This cover closes the connection end of a pneumatic actuator's 50 x 34 mm body. Measure from the joint face, the centreline (y) and the underside (z).

It seals two 15 mm bores at y ±12, z 15.5 and two 3 mm air passages at ±18.5, 27.8. On each side, one M5 air fitting on the end face or one on the flank feeds both the bore and the passage, at up to 1 MPa.

M8x1 stop bolts at ±10, 15.5 screw through it. Each pushes outward with 353 N, and its 6.4 mm rubber pad bulges near the joint. Outside, a lock nut clamps a 16 mm seal washer against the cover round each bolt, which seals the thread. Four M3 bolts come from the body at ±8.25, 27 and ±12, 3.8 and reach 5.7 mm past the joint. Two 2 mm dowels at ±6.5, 4 stand out 3 mm. Switches 4 mm round slide in past it at ±22.5, z 9 and 22.

Keep it under 12 mm thick, with a plain outer face that wipes clean. We need 3,000 a year.

A 9.5 mm plate of 6061-T6, milled from flat bar on both faces, leaves 8 mm of M8x1 thread behind a counterbore of 8.5 x 1.5 mm, where the pad can bulge. With about 100 mm² of thread in shear, 353 N is 3.5 MPa.

On each side a 2.5 mm drilling rises from the underside, 4.25 mm behind the joint. It meets both M5 ports, and 2 mm links run from it to the bore and the passage. At y 17.75 it leaves 2.5 mm of metal beside the stop bolt's thread. Its mouth needs a 3.47 mm seat, 4 mm deep, for a pressed 3.5 mm ball. The program below leaves the mouth at 2.5 mm, where the ball can't go in and air would escape: `drilled(BALL_SEAT_D, BALL_SEAT_DEPTH)` must also be cut at `PORT_DUCTS` before the cover is made.

Grooves 0.75 mm deep squeeze 1 mm O-ring cord by 25%. The M3 threads are blind, 7.5 mm deep, so these bolts don't show outside. Round-ended notches in the flanks let the switches pass.

CAD program (CadQuery, mm):

```python
"""Port cover."""

from math import radians, tan
import cadquery as cq

M3 = (3, 0.5, 2.5)
M5 = (5, 0.8, 4.2)
M8X1 = (8, 1, 7)
WIDTH = 50
HEIGHT = 34
COVER_T = 9.5
CORNER = 1.2
AXIS_Z = 15.5  # height of pistons and stop bolts
SWITCH_PITCH = 13
SWITCH_Y = 22.5
SWITCH_D = 4.2
BORE_Y = 12
TIES = [(s * y, z) for y, z in ((8.25, 27), (BORE_Y, 3.8)) for s in (-1, 1)]  # tie bolts from the rear leave the port face plain
TIE_THREAD = 7.5
DOWELS = [(s * 6.5, 4) for s in (-1, 1)]  # locate the cover
PIN_DEPTH = 3.6
PIN_SLIP_D = 2.05
PORT_Y, PORT_Z, SIDE_PORT_X, SIDE_PORT_Z = 17.25, 27.8, 5, 29
PORT_THREAD = 5.7  # 4.5 of full thread and the tap's lead
PASSAGE_Y = 18.5
DUCT_X, RISER_D, RISER_Y, RISER_L, LINK_D = 4.25, 2.5, 17.75, 28.5, 2  # risers from the underside, and their links to the joint face
BALL_SEAT_D = 3.47
BALL_SEAT_DEPTH = 4
CORD, BORE_RING_D, PASSAGE_RING_D, GLAND_W, GLAND_DEPTH = 1, 16.5, 4, 1.5, 0.75  # O-rings
BOLT_Y = 10
BULGE_D, BULGE_DEPTH = 8.5, 1.5  # room in the cover for the squeezed pad
SIDES = (-1, 1)
SWITCHES = [(s * SWITCH_Y, AXIS_Z + t * SWITCH_PITCH / 2) for s in SIDES for t in SIDES]


def facing(at, normal):
    """A place whose z axis points out of a face."""
    return cq.Location(cq.Plane(origin=at, normal=normal))


def drill_depth(thread, depth):
    """A tap needs room under its tip."""
    return round(depth + 1.6 * thread[1], 1)


def drilled(d, depth, flat=False):
    """A hole down from z = 0 with a 118 degree point, or a flat floor."""
    point = 0 if flat else d / 2 / tan(radians(59))
    return (
        cq.Workplane("XZ")
        .polyline([(0, 0), (d / 2, 0), (d / 2, -depth), (0, -depth - point)])
        .close()
        .revolve(360, (0, 0, 0), (0, 1, 0))
    )


def tapped(thread, depth, flat=False):
    hole = cq.Workplane("XY").circle(thread[0] / 2).extrude(-depth)
    return hole.union(drilled(thread[2], drill_depth(thread, depth), flat))


def cut_at(body, hole, places):
    """Cut the same hole at each place."""
    for place in places:
        body = body.cut(hole.val().moved(place))
    return body


PORT_DUCTS = [facing((-DUCT_X, s * RISER_Y, 0), (0, 0, -1)) for s in SIDES]
PORT_LINKS = [facing((0, s * RISER_Y, z), (1, 0, 0)) for z in (AXIS_Z, PORT_Z) for s in SIDES]

# The joint face is x = 0 and the metal lies toward -x.
cover = (
    cq.Workplane("YZ")
    .moveTo(0, HEIGHT / 2)
    .rect(WIDTH, HEIGHT)
    .extrude(-COVER_T)
    .edges("|X and <Z")
    .chamfer(CORNER)
)
cover = (
    cover.pushPoints([(y / SWITCH_Y * WIDTH / 2, z) for y, z in SWITCHES])
    .slot2D(WIDTH - 2 * SWITCH_Y + SWITCH_D, SWITCH_D)
    .cutBlind(-COVER_T)
)

# O-ring glands
cover = (
    cover.pushPoints([(s * BORE_Y, AXIS_Z) for s in SIDES])
    .circle(BORE_RING_D / 2 + CORD)
    .circle(BORE_RING_D / 2 + CORD - GLAND_W)
    .cutBlind(-GLAND_DEPTH)
)
cover = (
    cover.pushPoints([(s * PASSAGE_Y, PORT_Z) for s in SIDES])
    .circle(PASSAGE_RING_D / 2 + CORD)
    .cutBlind(-GLAND_DEPTH)
)

cover = cover.pushPoints([(s * BOLT_Y, AXIS_Z) for s in SIDES]).cboreHole(M8X1[0], BULGE_D, BULGE_DEPTH)

cover = cut_at(cover, drilled(PIN_SLIP_D, PIN_DEPTH), [facing((0, y, z), (1, 0, 0)) for y, z in DOWELS])
cover = cut_at(
    cover,
    tapped(M5, PORT_THREAD, flat=True),
    [facing((-COVER_T, s * PORT_Y, PORT_Z), (-1, 0, 0)) for s in SIDES],
)
cover = cut_at(
    cover,
    tapped(M5, PORT_THREAD),
    [facing((-SIDE_PORT_X, s * WIDTH / 2, SIDE_PORT_Z), (0, s, 0)) for s in SIDES],
)
cover = cut_at(cover, tapped(M3, TIE_THREAD, flat=True), [facing((0, y, z), (1, 0, 0)) for y, z in TIES])

cover = cut_at(cover, drilled(RISER_D, RISER_L), PORT_DUCTS)
cover = cut_at(cover, drilled(LINK_D, DUCT_X), PORT_LINKS)
cover = cut_at(cover, drilled(BALL_SEAT_D, BALL_SEAT_DEPTH), PORT_DUCTS)

result = cover
```
